- Closes one end of an insect tray and guides the tray in and out of the product. The same piece should fit both ends, turned round: 200,000 a year.
- Datum: x outward from the tray's cut end, y from mid-depth, z from the tray's underside.
- Tray: an open trough, 11 high, 88 wide at the base and 93 at the top, with a 1.2 mm floor. Screw ports at y ±42, z 5, for 2.9 screws with heads 5.5 across and 2.4 high.
- End frame: its rim is at x 4.7. Nothing may stick out toward it except what runs in its groove.
- Groove in that frame: z 10 to 13.5, and 4.3 deep from the rim. A rear stop at y 40, and in front a lip 1.2 high from y -40.3.
- Use: drawn forward weekly and pushed back by feel, perhaps 2 mm off line. Pull up to 10 N, dry.

Runner, cover and lead-in sit on one small piece, so it is moulded in flame-retardant ABS.

A 1.6 mm wall closes the trough, inside a rim 4.2 mm deep. The pocket within the rim takes the 2.4 mm screw heads, so they can't scrape the frame. The rim itself leaves 0.5 mm to the frame and guides the tray sideways.

The runner is 80 mm long and 2 mm thick. It reaches 4 mm beyond the rim, 3.5 mm of that into the groove. Its length fits between stop and lip with 0.3 mm to spare. The groove leaves 1.5 mm above it, enough to ride over the 1.2 mm lip.

Both corners are cut back 9 mm along the side, so a tray offered up off line finds its way between the frames. The taper starts at x 2.3 and the frame's rim is at x 4.7, so this takes 2.4 mm. From x 2.8 it would take only 1.9 mm, and a tray 2 mm off line would catch by 0.1 mm. The screws' pan heads, rounded at the edge, stay behind the taper. Front and rear are alike, so one mould serves both ends. A tongue, 3 mm long, lies on the tray's floor.

CAD program (FreeCAD, mm):

```python
"""Tray end."""

import math

import FreeCAD as App
import Part
from FreeCAD import Vector

DEPTH = 94
DRAFT = 1
CLEAR = 3.3
SIDES = (-1, 1)
TRAY_Z = 5.5
TRAY_H = 11
TRAY_SKIN = 1.2
TRAY_PORT = (42, 5)
END_WALL = 1.6
END_DEEP = 4.2
END_RISE = 1
END_R, END_LEAD = 2.5, (2.3, 9)  # the corners' radius, and the taper: the x where it starts on the front and rear faces, and its length along y
RUNNER_T, RUNNER_REACH, RUNNER_Y, RUNNER_Z = 2, 4, 40, 16.5


def rounded_rect(x, z, width, height, r):
    """Wire across x, centred on y = 0 and on z, with corners of radius r."""
    y, h = width / 2 - r, height / 2 - r
    arcs = []
    for i, (cy, cz) in enumerate([(y, h), (-y, h), (-y, -h), (y, -h)]):
        angles = [math.radians(90 * i + a) for a in (0, 45, 90)]
        arcs.append(Part.Arc(*[Vector(x, cy + r * math.cos(a), z + cz + r * math.sin(a)) for a in angles]))
    edges = []
    for arc, following in zip(arcs, arcs[1:] + arcs[:1]):
        edges.append(arc.toShape())
        edges.append(Part.LineSegment(arc.EndPoint, following.StartPoint).toShape())
    return Part.Wire(edges)


high, tip = TRAY_H + END_RISE, END_DEEP + RUNNER_REACH
end = Part.Face(rounded_rect(0, high / 2, DEPTH, high, END_R)).extrude(Vector(END_DEEP, 0, 0))

# pocket for the screws' heads; its rim guides the tray between the frames
pocket_h = high - TRAY_SKIN - RUNNER_T
pocket = Part.Face(
    rounded_rect(END_WALL, TRAY_SKIN + pocket_h / 2, DEPTH - 2 * TRAY_SKIN, pocket_h, END_R - TRAY_SKIN)
).extrude(Vector(END_DEEP, 0, 0))
end = end.cut(pocket)

# runner
inset = RUNNER_REACH * math.tan(math.radians(DRAFT))
runner = Part.makeLoft(
    [
        rounded_rect(x, RUNNER_Z - TRAY_Z, 2 * (RUNNER_Y - d), RUNNER_T - 2 * d, 0.6 - d)
        for x, d in ((END_DEEP, 0), (tip, inset))
    ],
    True,  # solid
    True,  # ruled
)
end = end.fuse(runner)

# tapers that lead it in between the frames
lead = Part.Face(
    Part.makePolygon(
        [
            Vector(END_LEAD[0], DEPTH / 2, 0),
            Vector(tip, DEPTH / 2 - END_LEAD[1], 0),
            Vector(tip, DEPTH / 2, 0),
            Vector(END_LEAD[0], DEPTH / 2, 0),
        ]
    )
).extrude(Vector(0, 0, high))
end = end.cut(lead).cut(lead.mirror(Vector(0, 0, 0), Vector(0, 1, 0)))

# tongue that lies on the tray's floor
tongue_y = TRAY_PORT[0] - 4
tongue = Part.makeBox(3, 2 * tongue_y, END_WALL, Vector(-3, -tongue_y, TRAY_SKIN + 0.1))
end = end.fuse(tongue)

for s in SIDES:
    screw = Part.makeCylinder(CLEAR / 2, END_WALL, Vector(0, s * TRAY_PORT[0], TRAY_PORT[1]), Vector(1, 0, 0))
    end = end.cut(screw)

result = end.removeSplitter()
Part.show(result)
```
